A robot shows its state by a glowing band above its end skirts. You design the translucent cover of that band. Measure in from the skirt's outer face, up from the steel deck, and sideways from the middle. The skirt is 400 mm long and its top edge is 1 mm up; the deck starts 18 mm in. An LED strip, 350 mm long, 10 wide and 3 high, lies on the deck 26 mm in. M4 threads are 51 mm in, at 140 mm to each side. A wall stands 63 mm in, and the strip's lead enters it 10 mm up, 40 mm off the middle. A safety scanner looks out 25 mm up: stay below. Its 94 mm hood has its axis 54 mm in and 233 mm to one side. We need 800 a year, plus 800 pieces 714 mm long in the same section for the flanks.

The section is constant and two lengths share it, so one extrusion die serves all 1,600 pieces. I use opal polycarbonate, which spreads the light and takes knocks, with walls of about 2 mm.

The face starts just over the skirt's top edge and slopes up and inward to a rounded edge 17.8 mm above the deck, 7.2 mm below the scan plane. It glows both outward and upward. Behind the strip a wall drops to the deck and turns into a foot that reaches 58 mm in and takes the two screws through 4.8 mm holes. An 8 mm hole in that wall passes the strip's lead.

Square ends would run into the scanner's hood, whose edge comes to 186 mm from the middle while the piece reaches 200. I mitre the ends by 28 degrees, which leaves 7.5 mm. Both ends are cut alike.

CAD program (FreeCAD, mm):

```python
"""End diffuser."""

import math
import FreeCAD as App
import Part
from FreeCAD import Vector

COARSE_M4 = 4.8
RIM_Z = 207
SKIRT_TOP = 168
END_SKIRT = 200
BAND_TOP, BAND_DEEP, BAND_FOOT, BAND_WALL, BAND_MITRE = 186, 44, 58, 2, 28
BAND_SCREW, BAND_LEAD_D = 51, 8  # a diffuser's screws from the skirt's face; hole for a strip's lead
END_BAND_SCREWS = (-140, 140)
END_LEAD = -40
LEAD_Z = 177
FRAME_T = 4
DECK_Z = 163
DECK_TOP = DECK_Z + FRAME_T


def tan(degrees):
    return math.tan(math.radians(degrees))


def polygon_face(points):
    return Part.Face(Part.makePolygon(points + points[:1]))


def diffuser_section(x):
    """Across the light band at x: y inward from the skirt's face, z the height above the floor."""
    lip, w = SKIRT_TOP + 0.5, BAND_WALL
    points = [(2, lip), (2 + w + 1, lip), (BAND_DEEP - w, BAND_TOP - w - 0.8), (BAND_DEEP - w, DECK_TOP), (BAND_FOOT, DECK_TOP),
              (BAND_FOOT, DECK_TOP + w), (BAND_DEEP, DECK_TOP + w), (BAND_DEEP, BAND_TOP), (2, lip + 1.2)]
    return polygon_face([Vector(x, y, z) for y, z in points])


half = END_SKIRT
screws = END_BAND_SCREWS
leads = [END_LEAD]

band = diffuser_section(-half).extrude(Vector(2 * half, 0, 0))
top_edge = [e for e in band.Edges if e.CenterOfMass.z > BAND_TOP - 0.01]
band = band.makeFillet(2.5, top_edge)

back = half - 70 * tan(BAND_MITRE)
outline = polygon_face([Vector(-half, 0, 0), Vector(half, 0, 0), Vector(back, 70, 0), Vector(-back, 70, 0)])
band = band.common(outline.extrude(Vector(0, 0, RIM_Z)))

holes = [Part.makeCylinder(COARSE_M4 / 2, RIM_Z, Vector(x, BAND_SCREW, 0)) for x in screws]
holes += [Part.makeCylinder(BAND_LEAD_D / 2, BAND_WALL, Vector(x, BAND_DEEP, LEAD_Z - 1), Vector(0, -1, 0)) for x in leads]

result = band.cut(holes)
Part.show(result)
```
